- Stops a robot's elbow if it folds past its programmed 164°. At 166.1° the forearm would hit the upper arm.
- It sits at the end of a curved groove in the elbow's side: radius 42 to 53 from the joint's axis, 12 deep, with 2.5 corners at the end.
- A steel lug runs in the groove, radius 43 to 51.5, and reaches 11.5 deep. At 164° its flank is 7.2° from the groove's end.
- The neighbouring fork passes 1.5 above the groove.
- Load: 82 N m peak drive torque, rarely. The elbow can arrive at up to 250°/s, with a payload of 4 kg at 0.42 m from its axis.
- It must be replaceable after a hard hit.
- Quantity: 1,000 a year.

There is little room to stop in, so the buffer must be short and stiff: urethane rubber of 95 Shore A, moulded to the groove's curve.

It spans 7°. The lug then meets it at 164.2°, just after the programmed end, and has 1.9° left before the arms touch. At the lug's mean radius of 47 that is 1.6 mm of squeeze.

Peak torque pushes with 82/0.047 = 1,740 N on a contact of 8.5 × 11.5, or about 18 N/mm². Whether the rubber holds that within 1.6 mm has to be tested.

A hit at speed is harder. At 250°/s, or 4.36 rad/s, the payload alone brings ½ × 4 × 0.42² × 4.36² = 6.7 J. To stop that in 1.6 mm takes 4,200 N on average, 2.4 times the push of the peak torque. So the test must include a hit at full speed with the payload on. If the arms touch, the programmed end has to come down, to make room for a longer buffer.

The block is 12 deep and fills the groove. It is 0.1 oversize at the inner and outer walls, so it is pushed in and stays without glue. The fork, 1.5 above, keeps it from working out. Its corners have the groove's radius of 2.5.

CAD program (CadQuery, mm):

```python
"""J3 fold buffer."""

import math
import cadquery as cq

BUFFER_T = 12
BUFFER_GRIP = 0.1
J3_GROOVE = (42, 53)
FOLD_BUFFER = 7


def polar(r, angle):
    return r * math.cos(math.radians(angle)), r * math.sin(math.radians(angle))


def arc_band(inside, outside, start, sweep):
    """Part of a ring."""
    middle, end = start + sweep / 2, start + sweep
    return (
        cq.Workplane("XY")
        .moveTo(*polar(inside, start))
        .lineTo(*polar(outside, start))
        .threePointArc(polar(outside, middle), polar(outside, end))
        .lineTo(*polar(inside, end))
        .threePointArc(polar(inside, middle), polar(inside, start))
        .close()
    )


def buffer(inside, outside, sweep, corner):
    """Urethane rubber of 95 Shore A, pushed into the end of a groove. Its top is z = 0, and it starts on x."""
    return (
        arc_band(inside - BUFFER_GRIP, outside + BUFFER_GRIP, 0, sweep)
        .extrude(-BUFFER_T)
        .edges("|Z")
        .fillet(corner)
    )


result = buffer(*J3_GROOVE, FOLD_BUFFER, 2.5)
```
